Two of these stand under a hand-operated workshop press of up to 80 kg, one below each post, so 300 are made a year. Measured along the foot from the post's centre, it takes a swivel castor with an M10 × 15 mm stem at 322 mm each way, and a steel spigot on top at 29.5 mm each way, with an M8 thread 10 mm deep in its base. Each spigot must be free to shift up to 1 mm to meet the post's wall before it is tightened from below with a 16 mm washer under the screw's head; the post is 80 mm long on the foot and 40 mm wide, and the floor is level and dry.

Half of 80 kg is about 390 N, or 196 N at each castor. Over the 292.5 mm to the spigot that is 57 N·m. A 60 × 40 × 2.5 mm mild steel tube on edge keeps a section modulus of about 5,300 mm³ at the holes there, so it sees 11 MPa. Access and wall thickness decide the section, not strength.

The tube matches the post's 40 mm width. It is 694 mm long, which puts each castor hole 25 mm from an open end, where a nut can be reached.

- Castor holes: 11 mm, in the underside only.
- Spigot holes: 10 mm in the top wall, giving an M8 screw 1 mm to move each way.
- Access holes: 18 mm below them, so that the screw and its 16 mm washer pass up inside.

Sawing, drilling and powder coating are all it needs. Plugs close the ends.

The part in FreeCAD (millimetres):

```python
"""Foot."""

import FreeCAD as App
import Part
from FreeCAD import Vector

POST = (40, 80, 2.5, 4)
FOOT = (40, 60, 2.5, 4)
FOOT_L = 694
CASTOR_Y = 322
LUG = (30, 16, 40)
LUG_HOLE, KEY_HOLE = 10, 18  # a spigot slides in its hole until it meets the wall, and is then screwed tight from below
POST_Y = POST[1] / 2
BORE_Y = POST_Y - POST[2]
LUG_Y = BORE_Y - LUG[1] / 2
METRIC = {5: (0.8, 5.5, 8, 4.7, 10), 6: (1, 6.6, 10, 5.2, 12), 8: (1.25, 9, 13, 6.8, 16), 10: (1.5, 11, 16, 8.4, 20), 12: (1.75, 13.5, 18, 10.8, 24)}


def rounded_bar(width, depth, radius, length):
    bar = Part.makeBox(width, length, depth, Vector(-width / 2, -length / 2, -depth / 2))
    edges = [e for e in bar.Edges if abs(e.tangentAt(e.FirstParameter).y) > 0.99]
    return bar.makeFillet(radius, edges)


def tube(width, depth, wall, radius, length):
    outer = rounded_bar(width, depth, radius, length)
    inner = rounded_bar(width - 2 * wall, depth - 2 * wall, radius - wall, length)
    return outer.cut(inner)


FOOT_HOLES = [(CASTOR_Y, -1, METRIC[10][1]), (LUG_Y, -1, KEY_HOLE), (LUG_Y, 1, LUG_HOLE)]

foot = tube(*FOOT, FOOT_L)
for y, up, d in FOOT_HOLES:
    for hole_y in (-y, y):
        foot = foot.cut(
            Part.makeCylinder(d / 2, 2 * FOOT[2], Vector(0, hole_y, up * FOOT[1] / 2), Vector(0, 0, -up))
        )

result = foot
Part.show(result)
```
